Index and ring finger of a prosthetic hand share this link, the one between knuckle and middle joint. Datum: knuckle pin; y toward the palm, z toward the fingertip.

- Knuckle: turns 90° on a fixed tongue, 5.8 mm wide, whose top stands at z 5 behind the pin.
- Drive: pulls on a pin at y 5.66, z 5.66, up to 150 N; its rod is 5.8 mm across.
- Middle joint: pin at y -2, z 25; the next link's tongue is 5.8 mm wide.
- A coupling bar, 1.5 mm thick, runs through the link from the knuckle to the next link.
- A second bar hangs on a pin at y -3.61, z 28.44.
- All pins are 2 mm, fixed in this link.
- A push on the palm side of the straight finger must not reach the drive.
- Fingers stand 20.5 mm apart.
- Knuckle plate: fixed under the link, top at z -6.5. The bent link sinks into a notch in it, 15 mm wide, open from y -0.8 toward the palm.
- Unsealed: sweat and rain.
- 200 a year.

Tongue, rod and bars all run in the middle plane, so the link is two cheeks with a 6 mm channel between them, open to the palm. It is milled from 6061 and anodised. The channel's width gives the tongues 0.1 mm a side.

What joins the cheeks is a bridge across the back, about 1.5 to 2 mm thick, from z 5.04 to 21.8. Its lower edge stands 0.04 mm above the fixed tongue when the finger is straight. A push on the pad therefore lands on the tongue and not on the drive. Above the bridge a window lets the next link's parts move.

The link is 14 mm wide at the root, which leaves over 6 mm to the next finger and cheeks about 3.5 mm thick at the drive pin. At 150 N, a pin seated 3 mm deep in each presses with 12.5 MPa. Three pin holes have a 0.3 mm lead-in on the side from which the pins are pressed. The second bar's hole is blind, so that its pin stops inside.

The model, in CadQuery:

```python
"""Proximal segment."""

import math
import cadquery as cq

PIN = 2
LEAD_IN = 0.3  # at the mouth of every seat
SLOT = 6
PIN_RECESS = 0.5  # depth of the countersinks round a joint pin's ends


def polar(radius, angle):
    return radius * math.cos(math.radians(angle)), radius * math.sin(math.radians(angle))


KNUCKLE_RISE = 6.5  # knuckle pin above the knuckle plate
OPEN_STOP = 0.04  # a straight finger's back lies so near its carrier's tongue, which then takes what pushes on the pad
FINGER_SIZES = {"": (25, 23, 28, 5), "long": (31, 26, 28, 7.5), "short": (22, 22, 24, 5)}
MIDDLE_JOINT_Y = -2
MIDDLE_BOSS, MIDDLE_HORN = 4.2, 5.5  # the proximal segment's end round the middle joint, and its seam on the back
SEAM_LEAN = 35
PROXIMAL_THROAT, PROXIMAL_BELLY = (2.9, -4.2), 13  # the proximal segment's front slopes from there to its full depth, so far under the middle joint
WINDOW_FOOT = 3.2  # the window in the proximal segment reaches so far under the middle joint
PROXIMAL_ROOF = -5.9
CRANK = polar(8, 45)  # on the proximal segment
SECOND_ANCHOR = polar(3.8, 115)
SECOND_ANCHOR_FLOOR = -4.9


def proximal_rows(long):
    return [(-6.5, 7, -8, 8.5, 2.9, 4), (4, 6.9, -7.9, 8.5, 2.9, 4), (0.62 * long, 6.5, -7.4, 8.2, 2.9, 4), (long, 6.7, -7.6, 7.6, 2.9, 4), (long + 7, 6.8, -7.7, 7.2, 2.9, 4)]


def plus(a, b):
    return a[0] + b[0], a[1] + b[1]


def outline(*corners):
    """A sketch through corners (u, v); (u, v, r) is rounded."""
    sketch = cq.Sketch().polygon([c[:2] for c in corners + corners[:1]])
    for u, v, radius in (c for c in corners if len(c) == 3):
        sketch = sketch.reset().vertices(cq.selectors.NearestToPointSelector((u, v, 0))).fillet(radius)
    return sketch.reset()


def eased(rows, count):
    """Rows at even steps, on curves through the given ones that never overshoot them."""
    steps = [math.hypot(b[0] - a[0], max(abs(v - u) for u, v in zip(a[1:4], b[1:4]))) for a, b in zip(rows, rows[1:])]
    rates = [[(v - u) / h for u, v in zip(a, b)] for a, b, h in zip(rows, rows[1:], steps)]
    slopes = [rates[0], *([2 * p * q / (p + q) if p * q > 0 else 0 for p, q in zip(a, b)] for a, b in zip(rates, rates[1:])), rates[-1]]
    out = []
    for i in range(count):
        s, k = i * sum(steps) / (count - 1), 0
        while k < len(steps) - 1 and s > steps[k]:
            s, k = s - steps[k], k + 1
        t, h = s / steps[k], steps[k]
        out.append([(1 + 2 * t) * (1 - t) ** 2 * a + t * (1 - t) ** 2 * h * p + t * t * (3 - 2 * t) * b + t * t * (t - 1) * h * q for a, b, p, q in zip(rows[k], rows[k + 1], slopes[k], slopes[k + 1])])
    return out


def section(z, half, back, front, full_back, full_front, start=90):
    """A closed outline between an ellipse (fullness 2) and a rounded rectangle."""
    points = []
    for k in range(24):
        c, s = polar(1, start + 15 * k)
        full = full_front if s > 0 else full_back
        reach = (abs(c) ** full + abs(s) ** full) ** (-1 / full)
        points.append(cq.Vector(half * reach * c, (back + front + (front - back) * reach * s) / 2, z))
    return cq.Wire.assembleEdges([cq.Edge.makeSpline(points, periodic=True, parameters=list(range(25)))])


def body(rows, count=12, start=90):
    return cq.Solid.makeLoft([section(*row, start) for row in eased(rows, count)])


def between(table, at):
    """The row of a table at that value of its first column."""
    a, b = next(pair for pair in zip(table, table[1:]) if pair[1][0] >= at)
    return [u + (v - u) * (at - a[0]) / (b[0] - a[0]) for u, v in zip(a, b)]


def flank(rows, y, z):
    """A point (y, z) on the +x side of a sculpted body."""
    _, half, back, front, *fullness = between(eased(rows, 200), z)
    share = (2 * y - back - front) / (front - back)
    full = fullness[share > 0]
    return round(half * (1 - abs(share) ** full) ** (1 / full), 1), y, z


def bore(points, d, x0=-20, x1=20):
    """Pins along x through (y, z) points, to cut holes with."""
    return cq.Workplane("YZ", origin=(x0, 0, 0)).pushPoints(points).circle(d / 2).extrude(x1 - x0)


def lead_in(point, d, deep=LEAD_IN):
    """A cone that countersinks the mouth of a hole at an (x, y, z) point on the side of a piece."""
    x, y, z = point
    out = math.copysign(1, x)
    size = d / 2 + deep + 0.6
    return cq.Solid.makeCone(0, size, size, cq.Vector(x - out * (deep + d / 2), y, z), cq.Vector(out, 0, 0))


def seam_y(radius, z):
    """Where the slanted seam, a tangent to that radius round a joint, reaches the height z."""
    c, s = polar(1, SEAM_LEAN)
    return (radius - z * s) / c


def proximal_roof(size):
    """What the channel leaves of the back, between the knuckle slot and the window."""
    long, _, _, tongue_top = FINGER_SIZES[size]
    return [(-10, tongue_top + OPEN_STOP), (PROXIMAL_ROOF, tongue_top + OPEN_STOP), (PROXIMAL_ROOF, long - WINDOW_FOOT), (-10, long - WINDOW_FOOT)]


def proximal_mouths(size):
    """The lead-ins on the side that the pins go in from, and the recesses round the joint pin."""
    long = FINGER_SIZES[size][0]
    *mouths, (x, y, z) = [flank(proximal_rows(long), *p) for p in ((0, 0), CRANK, plus((MIDDLE_JOINT_Y, long), SECOND_ANCHOR), (MIDDLE_JOINT_Y, long))]
    return mouths, [(x, y, z), (-x, y, z)]


def make_proximal_segment(size=""):
    long = FINGER_SIZES[size][0]
    joint, foot = (MIDDLE_JOINT_Y, long), 1 - KNUCKLE_RISE
    head = [(*PROXIMAL_THROAT, 3), polar(MIDDLE_BOSS, -25), polar(MIDDLE_BOSS, SEAM_LEAN), (seam_y(MIDDLE_BOSS, MIDDLE_HORN), MIDDLE_HORN, 4), (-8, MIDDLE_HORN)]
    profile = (
        cq.Workplane("YZ", origin=(-10, 0, 0))
        .placeSketch(outline((-10, foot), (3, foot, 5), (10, 6), (10, long - PROXIMAL_BELLY, 6), *[(*plus(joint, c), *c[2:]) for c in head]))
        .extrude(20)
        .pushPoints([joint])
        .circle(MIDDLE_BOSS)
        .extrude(20)
    )
    # the channel, with the knuckle slot and the window at its ends
    channel = (
        cq.Workplane("YZ", origin=(-SLOT / 2, 0, 0))
        .rect(40, 100)
        .polyline(proximal_roof(size))
        .close()
        .extrude(SLOT)
    )
    segment = (
        cq.Workplane(obj=body(proximal_rows(long)))
        .intersect(profile)
        .cut(channel)
        .cut(bore([(0, 0), CRANK, joint], PIN))
        .cut(bore([plus(joint, SECOND_ANCHOR)], PIN, SECOND_ANCHOR_FLOOR))
    )
    for points, deep in zip(proximal_mouths(size), (LEAD_IN, PIN_RECESS)):
        for point in points:
            segment = segment.cut(cq.Workplane(obj=lead_in(point, PIN, deep)))
    return segment


result = make_proximal_segment()
```
